- Rear half of the carriage that rolls along a router's horizontal beam. It also carries the motor that drives the carriage.
- Datum: the beam's middle, x along the beam, z up.
- Wheels: four M5 axles at x ±58, z ±39.8. The upper two are fixed. Each lower one sits in a bought eccentric with a 7.04 mm spigot and 0.6 mm throw, nominally pointing inward.
- Motor: NEMA 23 behind the plate, M4 screws on a 47.14 mm square, pilot 38.1 x 1.6 mm. An 18 mm pulley passes to the front. The axis at x 0 must move from z 72 to 82 to tension the belt, which pulls 100 N.
- A cable-chain bracket needs an M5 bolt at x -38, z 65.
- End stops meet the plate's side edges at z 20. Half width up to 80 mm; lower edge no deeper than z -65.
- 500 a year.

This plate has to keep four axles parallel and hold a motor above them, so I mill it from 6 mm 6061-T6 and ream the axle holes. The upper holes are 5.1 mm. The lower ones are 7.1 mm for the eccentrics and sit 0.6 mm further out, so the wheels start at x ±58 and turning an eccentric raises or lowers them.

The lower part is 140 mm wide, which leaves 12 mm outside the axles and straight edges for the stops. Above z 50 only the motor and the chain bracket need support, so the plate narrows to 78 mm at its top, z 114.

Four 4.5 mm slots let the motor rise 10 mm. The middle opening is 24 mm wide: it passes the 18 mm pulley but not the pilot, so the motor stands off on 2 mm washers.

The bracket's hole is repeated at x +38, so the plate fits either way round.

CAD program (build123d, mm):

```python
"""Rear plate, drawn flat: y here is the brief's z, and the rear face lies on z = 0, with the beam toward +z."""

from build123d import *

CELL = 20
LIP = 1.8
SLOT_DEPTH = 6.1
SLOT_HALF = [(4.6, 10), (3.1, 8.5), (3.1, CELL / 2 - LIP), (5.5, CELL / 2 - LIP), (5.5, 6.55), (2.85, CELL / 2 - SLOT_DEPTH)]
M4_CLEAR = 4.5
AXLE_HOLE = 5.1
ECCENTRIC_HOLE = 7.1
WHEEL_D = 23.9
WHEEL_TREAD = 5
WHEEL_PRELOAD = 0.04  # the eccentric spacers press the tyres into the slots
WHEEL_OFF = WHEEL_D / 2 + WHEEL_TREAD / 2 - SLOT_HALF[0][0] - WHEEL_PRELOAD  # axle to the profile's face
ECCENTRIC_THROW = 0.6
N23_PITCH = 47.14
MOTOR_OPENING = 24
MOTOR_ADJUST = 10  # slots in which the motor is raised to tension the belt
PLATE_T = 6
PLATE_R = 6
BEAM_H = 3 * CELL
CARRIAGE_W = 140
CARRIAGE_H = 105
X_WHEEL_X = 58
X_WHEEL_Z = BEAM_H / 2 + WHEEL_OFF
X_MOTOR_LOW = 72
REAR_OUTLINE = [(CARRIAGE_W / 2, -CARRIAGE_H / 2), (CARRIAGE_W / 2, 50), (45, 66), (39, 114)]
REAR_TOP_R = 13
CHAIN_HOLE = (38, 65)


def both_sides(half):
    """A closed outline from its right half."""
    return half + [(-x, y) for x, y in reversed(half)]


def motor_holes(z):
    return [(i * N23_PITCH / 2, z + k * N23_PITCH / 2) for i in (-1, 1) for k in (-1, 1)]


def motor_slots(low):
    """Opening and screw slots of a NEMA 23 seat; the motor slides up from the height low."""
    with BuildSketch() as slots:
        with Locations((0, low + MOTOR_ADJUST / 2)):
            SlotCenterToCenter(MOTOR_ADJUST, MOTOR_OPENING, rotation=90)
        with Locations(*motor_holes(low + MOTOR_ADJUST / 2)):
            SlotCenterToCenter(MOTOR_ADJUST, M4_CLEAR, rotation=90)
    return slots.sketch


X_AXLES_TOP = [(i * X_WHEEL_X, X_WHEEL_Z) for i in (-1, 1)]
X_ECCENTRICS = [(i * (X_WHEEL_X + ECCENTRIC_THROW), -X_WHEEL_Z) for i in (-1, 1)]
REAR_HOLES = {
    AXLE_HOLE: X_AXLES_TOP + [(i * CHAIN_HOLE[0], CHAIN_HOLE[1]) for i in (-1, 1)],
    ECCENTRIC_HOLE: X_ECCENTRICS,
}

slots = motor_slots(X_MOTOR_LOW)
with BuildPart() as plate:
    with BuildSketch() as outline:
        Polygon(*both_sides(REAR_OUTLINE), align=None)
        fillet(outline.vertices().sort_by(Axis.Y)[:-2], PLATE_R)
        fillet(outline.vertices().group_by(Axis.Y)[-1], REAR_TOP_R)
        add(slots, mode=Mode.SUBTRACT)
    extrude(amount=PLATE_T)
    for d, places in REAR_HOLES.items():
        with Locations(*places):
            Hole(d / 2)

result = plate.part
```
